Design the removable bowl of a treat toy: it holds 70 mL over a 48 mm turntable and lets 14 mm cubes out at the front only. From the floor on the turntable's axis, it stands on a gear case with a top 29.4 by 29.6 mm at height 65.2 and on side shelves at 60.9, and lifts out through an 80.6 mm ring; the turntable's rim is at 67.5 to 70, its drive reaches 10.3 mm radius, and a chute 30.8 mm wide begins 16.3 mm forward at height 61. A hand-set shutter ring, 76.4 mm across, lies at height 93 and turns 77 degrees between twelve set positions, with two 8-degree tabs reaching 40 mm radius. A dome 80 mm across locks into the 80.6 mm ring, with its rim at height 94.5, and keeps the bowl down. In front, the ring's skirt at 43 mm radius and the toy's shell below it close the way down to the chute. A round lug behind the case, 10.4 mm across and centred 25 mm back, tops out at 64.5; the bowl must not go in the wrong way round. It is washed by hand, and 100,000 are made yearly.

ABS with 1.5 mm walls is stiff enough for a bowl that is handled and washed, and both faces draw straight up and down.

The wall stands at 33.5 mm radius, and the floor falls at 35 degrees to a well that clears the turntable by 0.8 mm. That holds about 70 mL to the rim. A port 30 mm wide, roughly two cubes, opens floor and wall at the front, with a throat below that leads into the chute. A raised boss round the drive reaches height 72.5 and keeps crumbs out of it.

Ribs underneath fit round the case's top with 0.2 mm of play, and two legs stand on the shelves. Three more ribs reach 23 mm out on every side but the rear. Turned wrongly, one of them lands on the lug and the bowl sits about 3 mm high, so the mistake shows.

The ledge at height 93 carries the shutter ring. Gaps in its rim limit the tabs, and two rows of twelve notches, 0.55 mm deep, give the clicks.

The model, in CadQuery:

```python
"""Hopper. A bowl for 70 mL. It stands on the gear case, held down by rotor and dome, and lifts out through the collar to be washed."""

import math
import cadquery as cq

THIN = 1.5  # of the inner mouldings
RIB = 1.2
DRAFT, FINE_DRAFT = 1.0, 0.6  # on walls; on ribs, bosses and bores
PLAY, LEAD_IN = 0.2, 0.3
CASE_Y = 14.8
CASE_TOP = 65.2
TOWER_X = 14.7
PORT_W, PORT_R, THROAT_X = 30, 37.3, 16.3
COLLAR_R = 45.1
COLLAR_Z = 61
DOME_R = 40
DOME_Z = 94.5
ROTOR_R = 24
ROTOR_GAP = 0.8
HOPPER_R, WELL_R, WELL_Z, HOPPER_SLOPE, CRUMB_BOSS_R, CRUMB_BOSS_Z, KEY_RIB_L = 33.5, ROTOR_R + ROTOR_GAP, 71, 35, 11.2, 72.5, 20
CLOCKING_R, CLOCKING_AT = 23, (0, 90, 270)  # ribs under the hopper reach as far out as the gear case's upper ear, on the three sides that are free of it
FLOOR_Z, LEDGE_Z, RIM_R, RIM_Z = CASE_TOP + THIN, 93, 38.4, DOME_Z - PLAY / 2
BAFFLE_TURN = 77
BAFFLE_STEPS = 12
TABS_AT = (0, 180)
TAB_ARC = 8
CLICKS_AT = (97, 277)
CLICK_DEEP = 0.55
NIB_LAND = 0.5
UP = (0, 0, 1)
DOWN = (0, 0, -1)


def tan(degrees):
    return math.tan(math.radians(degrees))


def polar(r, degrees):
    return r * math.cos(math.radians(degrees)), r * math.sin(math.radians(degrees))


def post(base, way, length, d, draft):
    """A round boss or hole, d across at its base. Draft narrows it along the way."""
    return cq.Workplane(obj=cq.Solid.makeCone(d / 2, d / 2 - length * tan(draft), length, cq.Vector(*base), cq.Vector(*way)))


def bar(base, way, length, wide, high, draft):
    """A rib or slot along Z, wide in X and high in Y at its base. Draft narrows it along the way."""
    less = 2 * length * tan(draft)
    return (
        cq.Workplane(cq.Plane(base, (1, 0, 0), way))
        .rect(wide, high)
        .workplane(offset=length)
        .rect(wide - less, high - less)
        .loft(ruled=True)
    )


def arc_block(r0, r1, middle, arc, z0, z1):
    start, end = middle - arc / 2, middle + arc / 2
    return (
        cq.Workplane("XY", origin=(0, 0, z0))
        .moveTo(*polar(r0, start))
        .lineTo(*polar(r1, start))
        .threePointArc(polar(r1, middle), polar(r1, end))
        .lineTo(*polar(r0, end))
        .threePointArc(polar(r0, middle), polar(r0, start))
        .close()
        .extrude(z1 - z0)
    )


def radial_rib(r0, r1, angle, z0, z1, thick, draft):
    rib = bar(((r0 + r1) / 2, 0, z0), UP if z1 > z0 else DOWN, abs(z1 - z0), r1 - r0, thick, draft)
    return rib.rotate((0, 0, 0), (0, 0, 1), angle)


def revolved(profile):
    """A solid about Z through (r, z) corners."""
    return cq.Workplane("XZ").polyline(profile).close().revolve(360, (0, 0, 0), (0, 1, 0))


def nib(high):
    """A tooth with flanks at 45 degrees, which stands high above the rim's inner radius."""
    root = high + LEAD_IN
    corners = [(-LEAD_IN, -NIB_LAND / 2 - root), (high, -NIB_LAND / 2), (high, NIB_LAND / 2), (-LEAD_IN, NIB_LAND / 2 + root)]
    return cq.Workplane("XY", origin=(0, 0, LEDGE_Z)).polyline(corners).close().extrude(RIM_Z - LEDGE_Z)


def bowl_side(grow, inner, top):
    """Radius and height along the hopper's sloping floor and wall, grow behind their faces."""
    def floor(r):
        return r, WELL_Z + (r - WELL_R) * tan(HOPPER_SLOPE) - grow / math.cos(math.radians(HOPPER_SLOPE))
    r, z = floor(HOPPER_R + grow)
    return [floor(inner), (r, z), (r + (top - z) * tan(DRAFT), top)]


def bowl(grow, top):
    """The room in the hopper, with the rotor's well at its bottom, grown by a wall."""
    well, low = WELL_R + grow, FLOOR_Z - grow
    return revolved([(0, low), (well - PLAY / 2, low), *bowl_side(grow, well, top), (0, top)])


def port():
    """An opening in the sloping floor and the wall, beside the rotor, and the throat below it. It is two treats wide, so that they arch over it at rest."""
    under, high = LEDGE_Z - THIN, LEDGE_Z - COLLAR_Z
    return revolved([
        (0, COLLAR_Z), (COLLAR_R, COLLAR_Z), (COLLAR_R, under), (PORT_R, under), (PORT_R, LEDGE_Z), (ROTOR_R, LEDGE_Z), (ROTOR_R, CASE_TOP), (0, CASE_TOP),
    ]).intersect(bar((THROAT_X + COLLAR_R / 2 + high * tan(FINE_DRAFT), 0, LEDGE_Z), DOWN, high, COLLAR_R, PORT_W, -FINE_DRAFT))


under, key_h = LEDGE_Z - THIN, CASE_TOP - COLLAR_Z
high = under - COLLAR_Z
rear = TOWER_X + PLAY - (high - key_h) * tan(FINE_DRAFT)
throat = bar(
    (rear + COLLAR_R / 2, 0, under), DOWN, high, COLLAR_R, PORT_W + 2 * THIN + 3 * PLAY, FINE_DRAFT
).intersect(post((0, 0, under), DOWN, high, 2 * DOME_R - PLAY, FINE_DRAFT))

part = (
    bowl(THIN, LEDGE_Z)
    .union(revolved([(0, under), (DOME_R, under), (DOME_R, RIM_Z), (RIM_R, RIM_Z), (RIM_R, LEDGE_Z), (0, LEDGE_Z)]))
    .union(throat)
)
# legs that stand on the shells' shelves, and ribs that centre and key it on the gear case
for angle in (90, 270):
    part = part.union(radial_rib(HOPPER_R + THIN / 2, DOME_R - PLAY, angle, under, COLLAR_Z, THIN + LEAD_IN, FINE_DRAFT))
for side in (-1, 1):
    part = part.union(bar((0, side * (CASE_Y + PLAY + RIB / 2), CASE_TOP), DOWN, key_h, KEY_RIB_L, RIB, 2 * DRAFT))
part = part.union(bar((-TOWER_X - PLAY - RIB / 2, 0, CASE_TOP), DOWN, key_h, RIB, KEY_RIB_L, 2 * DRAFT))
part = part.cut(bowl(0, RIM_Z)).cut(port())
# unless the port faces the chute, one of these ribs lands on the case's ear, and neither rotor nor dome goes on
for angle in CLOCKING_AT:
    part = part.union(radial_rib(CASE_Y + PLAY + RIB / 2, CLOCKING_R, angle, CASE_TOP, COLLAR_Z, RIB, 2 * DRAFT))
# the boss that keeps crumbs from clutch and bearing
part = part.union(post((0, 0, FLOOR_Z), UP, CRUMB_BOSS_Z - FLOOR_Z, 2 * (CRUMB_BOSS_R + THIN), DRAFT))
part = part.cut(post((0, 0, CRUMB_BOSS_Z), DOWN, CRUMB_BOSS_Z - CASE_TOP, 2 * CRUMB_BOSS_R, -DRAFT))
# gaps in the rim limit the baffle's turn, and notches take its detents
for at in TABS_AT:
    part = part.cut(arc_block(RIM_R - 1, DOME_R + 1, at + BAFFLE_TURN / 2, BAFFLE_TURN + TAB_ARC + 0.2, LEDGE_Z, RIM_Z))
notch = nib(CLICK_DEEP).val()
for at in CLICKS_AT:
    part = part.cut(
        cq.Workplane("XY")
        .polarArray(RIM_R, at, BAFFLE_TURN, BAFFLE_STEPS)
        .eachpoint(lambda place: notch.moved(place))
    )

result = part
```
